Inside each motor pod of the drone, one part must join motor, speed controller and pod. The datum is the motor's axis. Below, the pod offers four posts with 10 mm tops, 42 mm from the axis on the diagonals; M3 screws come up through them and stand out 4 mm. Above sits the motor, with four M4 threads, 9 mm deep, on a 40 mm circle. The controller hangs underneath. Its flat top, 66 × 36 mm, covers the place of the motor's screws, and it has M3 ears 23 mm to either side, across the arm. It gives off heat that needs somewhere to go. The rotor pulls up with 96 N and twists with 3.5 N m. All of it is lowered together through a 108 mm opening. We build 900 a year.

The heat and the threads both call for metal: 4 mm 6061 plate, laser cut and tapped. That thickness uses all 4 mm of the post screws' reach.

A 42 × 56 mm pad takes the motor and the controller's ears, and four arms, 10 mm wide, run out to the posts. Across the posts it measures 94 mm, so it passes the opening.

Each post takes 24 N of the lift. Over the 22 mm from post to motor screw that is 0.53 N m, or 20 MPa in an arm, so the inner corners need only a 3 mm radius.

The motor's M4 holes are countersunk from below. The heads end flush, and the controller lies flat against the plate and sheds its heat there. M4 × 12 screws then reach 8 mm into the 9 mm threads. A 26 mm hole in the middle saves about 6 g.

CAD program (FreeCAD, mm):

```python
"""Motor plate."""

import math
import FreeCAD as App
import Part
from FreeCAD import Vector

M4_CLEAR = 4.5
POST_R = 42
POST_D = 10
PLATE_T = 4
PLATE_PAD = (42, 56)
PLATE_BORE = 26
MOTOR_PCD = 40
ESC_EAR = 23


def ring(d, count=4, start=45):
    return [Vector(d / 2 * math.cos(a), d / 2 * math.sin(a), 0) for a in (math.radians(start + 360 * k / count) for k in range(count))]


POSTS = ring(2 * POST_R)
ESC_SCREWS = [Vector(0, -ESC_EAR, 0), Vector(0, ESC_EAR, 0)]


def arm(angle):
    r = POST_D / 2
    a, b = Vector(-POST_R, -r, 0), Vector(POST_R, -r, 0)
    c, d = Vector(POST_R, r, 0), Vector(-POST_R, r, 0)
    wire = Part.Wire([
        Part.LineSegment(a, b).toShape(),
        Part.Arc(b, Vector(POST_R + r, 0, 0), c).toShape(),
        Part.LineSegment(c, d).toShape(),
        Part.Arc(d, Vector(-POST_R - r, 0, 0), a).toShape(),
    ])
    slot = Part.Face(wire).extrude(Vector(0, 0, PLATE_T))
    slot.rotate(Vector(0, 0, 0), Vector(0, 0, 1), angle)
    return slot


def motor_plate():
    w, h = PLATE_PAD
    pad = Part.makeBox(w, h, PLATE_T, Vector(-w / 2, -h / 2, 0))
    plate = pad.multiFuse([arm(angle) for angle in (45, -45)]).removeSplitter()
    corners = [
        e for e in plate.Edges
        if e.BoundBox.ZLength > PLATE_T / 2
        and math.hypot(e.CenterOfMass.x, e.CenterOfMass.y) < POST_R - POST_D / 2
    ]
    plate = plate.makeFillet(3, corners)
    return plate.cut(Part.makeCylinder(PLATE_BORE / 2, PLATE_T))


part = motor_plate()
for p in POSTS + ESC_SCREWS:
    part = part.cut(Part.makeCylinder(1.5, PLATE_T, p))  # M3
for p in ring(MOTOR_PCD):
    part = part.cut(Part.makeCylinder(M4_CLEAR / 2, PLATE_T, p))
    # 90 degree countersink, open at the underside
    part = part.cut(Part.makeCone(4.5, M4_CLEAR / 2, 4.5 - M4_CLEAR / 2, p))

result = part.removeSplitter()
Part.show(result)
```
